A 60 × 78 × 10 mm ball bearing sits in the cheek of a robot's wrist, its outer ring flush with the cheek's floor, and something must stop that ring from moving outward. At rest the push is about 450 N, preload included, with the robot's full load hanging along the axis, and four M4 threads, 7.5 mm deep, stand in the floor on an 86 mm circle. A stop pin of 8 mm diameter rises 4.5 mm from the floor, its centre 52 mm from the bearing's axis. A disc turns close above: its hub is 65 mm across, its underside is 5 mm above the floor out to 98 mm diameter, and beyond that its rim comes down to 0.5 mm, but for a gap in which the pin runs; the space is closed and dry, and 300 are needed a year.

A flat ring, laser cut from sheet, does the job without tooling. Stainless steel needs no coating, whose thickness would vary under the bearing.

Height decides the sheet. A 2 mm ring and a button head of 2.2 mm make 4.2, which leaves 0.8 mm under the turning disc.

The inside diameter is 74 mm, so the ring laps 2 mm over the bearing's outer ring and stays clear of the disc's hub. The outside is 95 mm, which passes the disc's rim by 1.5 mm and the stop pin by 52 - 4 - 47.5 = 0.5 mm, so it can grow no further.

Each of the four screws carries 450 / 4 = 113 N. Taken as a beam fixed at the screws, 67 mm apart, the ring sees about 113 × 67 / 12 / 4 mm³ = 158 MPa across a 4.5 mm hole. That is below yield at rest; fast moves are to be tested, so I go no thinner.

CAD program (build123d, mm):

```python
"""Bearing keeper."""

import math
from build123d import *

CLEAR = {3: 3.4, 4: 4.5, 5: 5.5, 6: 6.6, 8: 9, 10: 11, 12: 13.5, 16: 17.5}


def polar(r, angle, at=(0, 0)):
    return at[0] + r * math.cos(math.radians(angle)), at[1] + r * math.sin(math.radians(angle))


def circle_of(d, count, first=0):
    return [polar(d / 2, first + 360 * k / count) for k in range(count)]


KEEPER, KEEPER_T, KEEPER_POINTS = (74, 95), 2, circle_of(86, 4, 45)


def disc(r, at=(0, 0)):
    with BuildSketch() as sketch:
        with Locations(at):
            Circle(r)
    return sketch.sketch


def pierced(sketch, points, size, window=None):
    """A flat outline with its screw holes and its window."""
    with BuildSketch() as flat:
        add(sketch)
        with Locations(points):
            Circle(CLEAR[size] / 2, mode=Mode.SUBTRACT)
        if window:
            add(window, mode=Mode.SUBTRACT)
    return flat.sketch


with BuildPart() as part:
    extrude(pierced(disc(KEEPER[1] / 2), KEEPER_POINTS, 4, disc(KEEPER[0] / 2)), KEEPER_T, (0, 0, 1))

result = part.part
```
